Two electronic boxes in a satellite have identical milled aluminium cases, 180 × 110 mm with 6 mm corners, and each needs a lid that keeps loose objects and stray fields off its board; two lids a year. Each case has M3 threads at its corners, 166 × 96 mm apart. Cables leave straight up from a row of plugs 30 mm to one side of the case's centre line: one board has four plugs between −45 and +40 mm along the row, the other nine between −51 and +54 mm, none wider than 13 mm.

Both boards put their plugs on the same line, so one lid with a single long slot can serve both boxes, and there is only one drawing to keep. The slot is 124 × 18 mm, centred on the row. It reaches 62 mm each way, 8 mm past the middle of the outermost plug, and leaves 16 mm of sheet along the nearer edge for the screws.

A flat plate is enough, since the case is stiff and the lid carries only itself. It is laser cut from 1.5 mm aluminium 5052 to the case's outline, with four 3.4 mm holes for the M3 screws. The slot's corners have a 4 mm radius. The lid is tumbled to remove burrs, but that is not enough: cables touch the slot's edge, and in the shaking of the launch even a clean 1.5 mm edge can wear through a sheath and short a supply to the case. So a U-shaped silicone rubber edging 1 mm thick is glued over it, which still leaves 0.5 mm beside the outermost plug; its sides reach 3 mm onto the sheet. Open slots do let some stray field through; I accept that so the plugs can be reached with the lid on. An open slot also fails to keep loose objects out: in orbit a stray screw or nut can drift through its 18 mm width and short the board. Once the plugs are in, it is therefore closed round the cables with polyimide tape, 146 × 40 mm and slit from one side to each cable. The tape laps 11 mm onto the lid all round, 8 mm of it on bare sheet, and peels off when a plug has to be reached; a fresh piece then goes on. The case has no other opening, so the lid has a 2 mm hole, 30 mm to the other side of the centre line and clear of the tape: it lets the air out in the ascent, which could otherwise lift the tape, and is too small for an M3 screw or nut. In the sheet it can't be forgotten when the tape is renewed. The program draws the bare lid, to which edging and tape are fitted.

CAD program (OpenSCAD, mm):

```openscad
// Case lid.

$fn = 96;

clear_m3 = 3.4;
sheet = 1.5;
case_l = 180;
case_w = 110;
case_bolts = [166, 96];
plug_row = 30;
lid_vent = 2;  // lets the air out in the ascent, and keeps M3 screws and nuts out

module rounded_rectangle(length, width, r) {
    offset(r) square([length - 2 * r, width - 2 * r], center = true);
}

module grid_of(length, width) {
    for (i = [-1, 1], j = [-1, 1])
        translate([i * length / 2, j * width / 2]) children();
}

linear_extrude(sheet)
    difference() {
        rounded_rectangle(case_l, case_w, 6);
        grid_of(case_bolts[0], case_bolts[1]) circle(d = clear_m3);
        translate([0, -plug_row]) circle(d = lid_vent);
        translate([0, plug_row])  // edged with silicone rubber, and taped over once the plugs are in
            rounded_rectangle(124, 18, 4);
    }
```
